Two folding blades need a hub on top of a drone motor. Heights count from the motor bell's top face.

The bell has four M4 threads at x, y = ±11 and a centring head of 15.44 mm diameter, 2 mm high. The blades pivot at x = ±35 on steel bushes, 12 mm outside and 15 mm long, each held by an M6 x 25 screw from above. The blade eyes are 10 mm thick with their middle at 19 mm, and have a 1 mm washer on each side; a wave washer fills the 0.9 mm between the upper one and the top plate. The root is rounded to 15 mm radius. A separate top plate, 1.9 mm thick, lies at 25.9 mm, is clamped on the bushes and needs an M4 thread in the middle.

At 4,068 rpm each blade pulls outward with 2,300 N; thrust is 128 N and torque 4.7 N m. By hand the blades fold 90° either way and should stop just beyond. It must run true, outdoors. 12,000 a year.

The blades' pull comes and goes with every flight and ripples with every turn, so I want wrought metal: 6061 forged, heat treated to T6, then milled on both sides so that the blades track.

Each bush is held at both ends, by yoke and top plate, which share the 2,300 N about equally. The yoke lets the bush in by 2.1 mm, so it bears 1,150 / (2.1 x 12) = 46 MPa, far below the alloy's yield of some 275. The M6 thread below has 8 mm of engagement. About 3 mm of metal stays beside the bush.

The seats lie at 13 mm, which puts the eyes' middle at 19. Two walls, 6.2 mm thick at the foot and 3.1 at the top, rise to 25.9 mm. They carry the plate and stop the folding blades; their faces are 15.7 mm from the pivots, 0.7 clear of the roots. A middle post has the M4 thread.

The web is 5.5 mm, spot-faced to 5 under the hub screws. Tumbling and black anodising finish it.

In sharp inner corners the metal would fold in the die and the blades' pull would start cracks. So walls, bosses and post run into the web with a radius of 1.5 mm, and so do the bosses' sides into the walls. The web reaches 2 mm past the bosses, to leave room for their radius. Milling the seats takes off the forged radius between the bosses' tops and the walls, so the cutter's own corner has 1.5 mm and leaves that there, clear of the blades' roots. Beside the hub screws the spot-facing cuts the walls' radii back, so that the heads lie flat.

The model, in CadQuery:

```python
"""Hub yoke."""

import cadquery as cq


SIDES = (1, -1)
CORNERS = ((1, 1), (-1, 1), (-1, -1), (1, -1))
M4_CLEAR = 4.5
FORGING_STOCK = 1
FORGE_DRAFT = 3
BELL_TOP = 43
PILOT_D = 15.5
PILOT_H = 2
HUB_SCREWS, YOKE_T = [(sx * 11, sy * 11) for sx, sy in CORNERS], 5
PIVOT_X = 35
PIVOT_D = 12
BLADE_Z = 62
EYE_T = 10
WASHER_T = 1
WAVE_GAP = 0.9
BUSH_L = 15
YOKE_SEAT_Z = BLADE_Z - EYE_T / 2 - WASHER_T
HUB_PLATE_Z = BLADE_Z + EYE_T / 2 + WASHER_T + WAVE_GAP
BUSH_Z = HUB_PLATE_Z - BUSH_L
STOP_X = 19.3
STOP_Y = 14.5
STOP_T = 4.2


def level(z):
    return cq.Workplane("XY", origin=(0, 0, z))


def hole(points, z, d, depth):
    return level(z).pushPoints(points).circle(d / 2).extrude(depth)


YOKE_SEAT, YOKE_TOP, YOKE_FLOOR = (z - BELL_TOP for z in (YOKE_SEAT_Z, HUB_PLATE_Z, BUSH_Z))
YOKE_SPOTFACE = 25.4 * 5 / 16  # a stock cutter
INNER_ROUND = 1.5  # in sharp inner corners the metal would fold in the die, and crack in use


def clear_seat():
    """Feature: the room above a boss, as far as its wall, with a radius in the corner."""
    return (
        cq.Workplane("XY", origin=(STOP_X, 0, YOKE_SEAT))
        .box(30, 40, YOKE_TOP, centered=(False, True, False))
        .edges("<X and <Z")
        .fillet(INNER_ROUND)
    )


def make_hub_yoke():
    """A forging, from the bell's top. Each pivot's bush is let into its boss; the two walls stop the folding blades and carry the plate."""
    stock, draft = FORGING_STOCK, FORGE_DRAFT
    web, top = YOKE_T + stock / 2, YOKE_TOP + stock
    quarter = [(PIVOT_X + 11.5, 11.5), (24, 11.5), (23, 18)]  # leaves room for the radius round the bosses
    points = [(sx * x, sy * y) for sx, sy in CORNERS for x, y in quarter[::sx * sy]]
    outline = (
        cq.Sketch()
        .polygon(points + points[:1])
        .vertices(">X or <X")
        .fillet(10)
        .reset()
        .vertices(cq.selectors.BoxSelector((-25, -20, -1), (25, 20, 1)))
        .fillet(3)
        .reset()
    )
    yoke = level(-stock).placeSketch(outline).extrude(web + stock, taper=draft)
    yoke = yoke.union(level(web).circle(11 / 2).extrude(top - web, taper=draft))

    # each boss is as high as its wall until the corners are rounded
    x0, x1 = STOP_X - 2, PIVOT_X + 9.5
    boss = (
        cq.Sketch()
        .polygon([(x0, -9.5), (x1, -9.5), (x1, 9.5), (x0, 9.5), (x0, -9.5)])
        .vertices(">X")
        .fillet(9.4)
        .reset()
    )
    wall = cq.Sketch().rect(STOP_T + 2, 2 * (STOP_Y + 1)).vertices().fillet(2.8).reset()
    wall_x = STOP_X + 1 - STOP_T / 2
    side = (
        level(web).placeSketch(boss).extrude(top - web, taper=draft)
        .union(
            cq.Workplane("XY", origin=(wall_x, 0, web))
            .placeSketch(wall)
            .extrude(top - web, taper=draft)
        )
    )
    yoke = yoke.union(side).union(side.rotate((0, 0, 0), (0, 0, 1), 180))

    # The inner outlines of the web's upper face are the feet of walls, bosses and post. Where boss and wall meet, an edge rises from them.
    web_face = yoke.faces(cq.selectors.NearestToPointSelector((0, 0, web))).val()
    feet = [edge for wire in web_face.innerWires() for edge in wire.Edges()]
    meets = [cq.Vector(sx * (STOP_X + 2), sy * 9.5, web) for sx, sy in CORNERS]
    rising = [
        edge for edge in yoke.edges().vals()
        if edge.Center().z > web + 1
        and any((v.Center() - at).Length < 0.01 for v in edge.Vertices() for at in meets)
    ]
    yoke = yoke.newObject(feet + rising).fillet(INNER_ROUND)

    yoke = yoke.intersect(cq.Workplane("XY").box(100, 40, YOKE_TOP, centered=(True, True, False)))
    room = clear_seat()
    pivots = [(s * PIVOT_X, 0) for s in SIDES]
    return (
        yoke
        .cut(hole([(0, 0)], 0, PILOT_D, PILOT_H + 0.3))
        .cut(hole([(0, 0)], YOKE_TOP, 4, -10))
        .cut(hole([(0, 0)], YOKE_TOP, 3.3, -12.5))
        .cut(room)
        .cut(room.rotate((0, 0, 0), (0, 0, 1), 180))
        .cut(hole(pivots, YOKE_FLOOR, PIVOT_D, top))
        .cut(hole(pivots, 0, 6, top))
        .cut(hole(HUB_SCREWS, 0, M4_CLEAR, YOKE_T))
        .cut(hole(HUB_SCREWS, YOKE_T, YOKE_SPOTFACE, top))  # cuts back the wall's radius under the screw's head
    )


result = make_hub_yoke()
```
